Sugar grains are blown upward through the middle of a hollow spindle that turns at 4,000 rpm, and this stationary pipe guides them. Heights are from the spindle housing's lower face. The pipe is held in an 8 mm bore that runs from -34 to -6 mm. The spindle round it has a 10 mm bore. At the top, a PTFE bush turning with the spindle, bore 8.1 mm, covers 169 to 184 mm and keeps sugar out of the gap; the pipe should fill its whole length. Air flows at 2 litres a second and must keep the grains moving. The pipe touches food, is exposed to damp air, and must not be shaken into resonance by the spindle. We need 1,200 a year.

Holder and bush call for a plain 8 mm tube, so what remains to choose is wall, length and material. I take food-grade stainless 304 with a 0.5 mm wall. Its 7 mm bore carries 2 l/s at 52 m/s, fast enough to lift grains straight up.

A thin wall must still be stiff. The tube stands 190 mm free above its holder. With a second moment of area of 83 mm⁴ and 93 g per metre, its first bending frequency is about 200 Hz. The spindle turns at 67 Hz, so there is a factor of three even without the bush's support.

It is sawn 218 mm long: from the holder's lower end to the top of the bush, so it fills the bush's whole length. One millimetre stays free all round inside the spindle. The tube is welded to its holder and passivated.

The part in CadQuery (millimetres):

```python
"""Sugar nozzle. z = 0 is its lower end, 34 mm below the spindle housing's lower face."""

import cadquery as cq

SPINDLE_Z = 340
HEAD_Z = 516
NOZZLE_BUSH = (8.1, 12, 15)
BUSH_Z = -7
NOZZLE = (8, 0.5)
INLET_L = 34
SPINDLE_L = HEAD_Z + BUSH_Z - SPINDLE_Z
NOZZLE_L = INLET_L + SPINDLE_L + NOZZLE_BUSH[2]


result = (
    cq.Workplane("XY")
    .circle(NOZZLE[0] / 2)
    .circle(NOZZLE[0] / 2 - NOZZLE[1])
    .extrude(NOZZLE_L)
)
```
